Design the conductor that joins two 18650 cells in series at one end of a pack and also brings their midpoint to the circuit board. The cells' end faces lie in one plane, with axes 18.85 mm apart and 10 mm above the board's top; one terminal is a 7 mm button, the other a flat can base. Round the button, the can's rim is that cell's negative pole; it lies 0.5 mm behind the plane, under a 0.25 mm fish paper ring with a 9 mm hole. Midway between the axes, 9.4 mm out from that plane, the 1.2 mm thick board has a plated slot, 4.8 mm across the pack and 1 mm wide. Up to 3.3 A flows from cell to cell, while the midpoint carries only balancing current. The cells sit on foam and can move a little, which must not load the joints. Yearly need is 50,000.

One strip can do both jobs: a head across the two terminals and a tail down to the board. It is nickel silver, 0.2 mm thick, which can be spot welded to steel and soldered.

The head is 26.85 x 8 mm, reaching 4 mm past each axis, so it covers the button. Head and tail both cross the rim round the button, so the paper ring must be in place before the strip is welded: without it, a touch would short the cell. Its section of 1.6 mm² carries 3.3 A at 2.1 A/mm².

The tail is 4 mm wide. It bends outward into a foot that runs 0.2 mm above the board, then down into a toe. The free foot flexes when the foam gives, so the cells' weight doesn't rest on welds or solder. The toe has 0.4 mm of play on every side in its slot and ends flush with the board's underside.

A progressive die makes it, with 0.4 mm inside bend radii and 1 mm corners on the head.

The model, in FreeCAD:

```python
"""Series link."""

import FreeCAD as App
import Part
from FreeCAD import Vector

BOARD_T = 1.2
FILM_T = 0.25
CELL_D = 18.6
PAD_T = 0.8
PAD_SINK = 0.1
CELL_Y = (CELL_D + FILM_T) / 2
CELL_H = PAD_T - PAD_SINK + CELL_D / 2
STRIP_T, STRIP_R, STRIP_W, STRIP_CORNER = 0.2, 0.4, 8, 1
TAIL_W = 4
LINK_FOOT = 9.5
FOOT_GAP = 0.2  # the foot stands clear of the board and gives, so the foam carries the cells
LINK_L = 2 * CELL_Y + STRIP_W
head = LINK_L
foot = LINK_FOOT

toe, top = foot - STRIP_T, FOOT_GAP + STRIP_T
outer_r = STRIP_R + STRIP_T


def point(x, z):
    return Vector(x, -TAIL_W / 2, z)


def line(start, end):
    return Part.LineSegment(start, end).toShape()


def bend(start, end, centre):
    radius = (start - centre).Length
    outward = (start + end) * 0.5 - centre
    outward.normalize()
    return Part.Arc(start, centre + outward * radius, end).toShape()


upper_bend = point(outer_r, FOOT_GAP + outer_r)
lower_bend = point(toe - STRIP_R, FOOT_GAP - STRIP_R)

p = [
    point(0, CELL_H),
    point(0, FOOT_GAP + outer_r),
    point(outer_r, FOOT_GAP),
    point(toe - STRIP_R, FOOT_GAP),
    point(toe, FOOT_GAP - STRIP_R),
    point(toe, -BOARD_T),
    point(foot, -BOARD_T),
    point(foot, top - outer_r),
    point(foot - outer_r, top),
    point(STRIP_T + STRIP_R, top),
    point(STRIP_T, top + STRIP_R),
    point(STRIP_T, CELL_H),
]
profile = Part.Wire([
    line(p[0], p[1]),
    bend(p[1], p[2], upper_bend),
    line(p[2], p[3]),
    bend(p[3], p[4], lower_bend),
    line(p[4], p[5]),
    line(p[5], p[6]),
    line(p[6], p[7]),
    bend(p[7], p[8], lower_bend),
    line(p[8], p[9]),
    bend(p[9], p[10], upper_bend),
    line(p[10], p[11]),
    line(p[11], p[0]),
])
tail = Part.Face(profile).extrude(Vector(0, TAIL_W, 0))

plate = Part.makeBox(STRIP_T, head, STRIP_W, Vector(0, -head / 2, CELL_H - STRIP_W / 2))
corners = [e for e in plate.Edges if e.BoundBox.XLength > STRIP_T / 2]
plate = plate.makeFillet(STRIP_CORNER, corners)

result = tail.fuse(plate).removeSplitter()
Part.show(result)
```
